A 125 A, 400 V site plug needs a contact for each phase and for neutral, joining the socket's sprung sleeve to a flexible core. Distances run back from the plug's insert face.

- **Socket:** 10 mm diameter, standing 71 mm forward.
- **Carrier:** a 10.4 mm hole through a 3.5 mm disc, then a 20.4 mm insulating tube.
- **Cover:** closes the tube at 53.4 mm. Its socket, 3 mm deep, is 20.4 mm round and 17.4 mm across two flats parallel to the outward direction. It must stop the contact turning.
- **Core:** 16 to 50 mm², entering through a 12.5 mm hole centred 2.5 mm nearer the plug's axis.
- **Clamping:** two M8 × 16 set screws from outside, through an 8.6 mm slot running from 28.5 mm to the tube's rear. They press on the 4 mm flat of a 0.6 mm plate, whose edges bend 30° towards the core. It is 8.8 mm wide in all and reaches 26 mm into the terminal.
- **Loads:** 80 N backwards on plugging in; withdrawal pulls forwards.
- **Service:** damp air, 50 K rise at most.
- **Quantity:** 80,000 a year.

One piece of brass carries the current from sleeve to core, so no joint inside the contact can heat up. Brass conducts well, and turns and taps cleanly. The 10 mm pin carries 125 / 78.5 = 1.6 A/mm². Nickel plating protects it in damp air.

The contact is turned from bar, then bored, keyed and tapped on a mill. Its 20 mm barrel is 49.5 mm long, which leaves 0.4 mm of end play between disc and cover. The front shoulder takes withdrawal and the rear face takes the 80 N push. Two flats, 17 mm across, key it in the cover.

The conductor bore is 12 mm wide and 27 mm deep. With the plate raised, 10.4 mm stays open for the core. On centre, the bore would leave 4 mm of wall for the M8 threads, about three turns. Moved 2.5 mm inward with the cover's hole, it leaves 6.5 mm, or five turns. The wall opposite is then 1.5 mm, so clamping needs a test.

The pin's tip is rounded to enter the sleeve.

The model, in FreeCAD:

```python
"""Phase pin, drawn along z: the plug's insert face is at z = 215, the socket lies toward +z, and +x points outward."""

from math import asin, cos, radians, sin, tan

import FreeCAD as App
import Part
from FreeCAD import Vector

LENGTH = 290
WALL = 3.5
EDGE = 0.5
SHROUD_L = 75
PHASE_D = 10
PIN_L = 71
FLOOR = LENGTH - SHROUD_L
SEAT = FLOOR - WALL  # carrier and barrels bear on this plane
TIP_R, TIP_L, TIP_DROP = 5, 4, 2
BARREL_D, BARREL_END, FLATS, FLATS_L = 20, 162, 17, 3
WIRE_D, WIRE_DEPTH, WIRE_OFFSET = 12, 27, 2.5  # for 16 to 50 mm2; off centre, so the screws engage five turns
CLAMP_D = 8
CLAMP_Z = (170, 182)
POWER_CONTACT = (FLOOR + PIN_L, BARREL_D, BARREL_END, WIRE_D, WIRE_DEPTH, WIRE_OFFSET, CLAMP_D, CLAMP_Z)


def contact(d, tip, barrel_d, end, wire_d, wire_depth, offset, clamp_d, clamp_z):
    """A pin and its terminal barrel; the clamping screws enter from +x."""
    corners = [(d / 2 - TIP_DROP, tip), (0, tip), (0, end), (barrel_d / 2, end), (barrel_d / 2, SEAT - EDGE),
               (barrel_d / 2 - EDGE, SEAT), (d / 2, SEAT), (d / 2, tip - TIP_L)]
    points = [Vector(x, 0, z) for x, z in corners]
    # The tip is rounded about a point on the pin's axis
    a = asin(TIP_L / TIP_R) / 2
    middle = Vector(TIP_R * cos(a), 0, tip - TIP_L + TIP_R * sin(a))
    arc = Part.Arc(points[-1], middle, points[0]).toShape()
    profile = Part.Face(Part.Wire(Part.makePolygon(points).Edges + [arc]))
    pin = profile.revolve(Vector(0, 0, 0), Vector(0, 0, 1), 360)

    # Conductor bore and tapped holes
    r = wire_d / 2
    corners = [(0, end), (r + EDGE, end), (r, end + EDGE), (r, end + wire_depth),
               (0, end + wire_depth + r * tan(radians(20))), (0, end)]
    profile = Part.Face(Part.makePolygon([Vector(x - offset, 0, z) for x, z in corners]))
    bore = profile.revolve(Vector(-offset, 0, 0), Vector(0, 0, 1), 360)
    pin = pin.cut(bore)
    for z in clamp_z:
        pin = pin.cut(Part.makeCylinder(clamp_d / 2, barrel_d, Vector(-offset, 0, z), Vector(1, 0, 0)))
    return pin


d = PHASE_D

pin = contact(d, *POWER_CONTACT)
width = BARREL_D - FLATS
for side in (1, -1):
    corner = Vector(-BARREL_D / 2, side * BARREL_D / 2 - width / 2, BARREL_END - FLATS_L)
    pin = pin.cut(Part.makeBox(BARREL_D, width, 2 * FLATS_L, corner))

result = pin.removeSplitter()
Part.show(result)
```
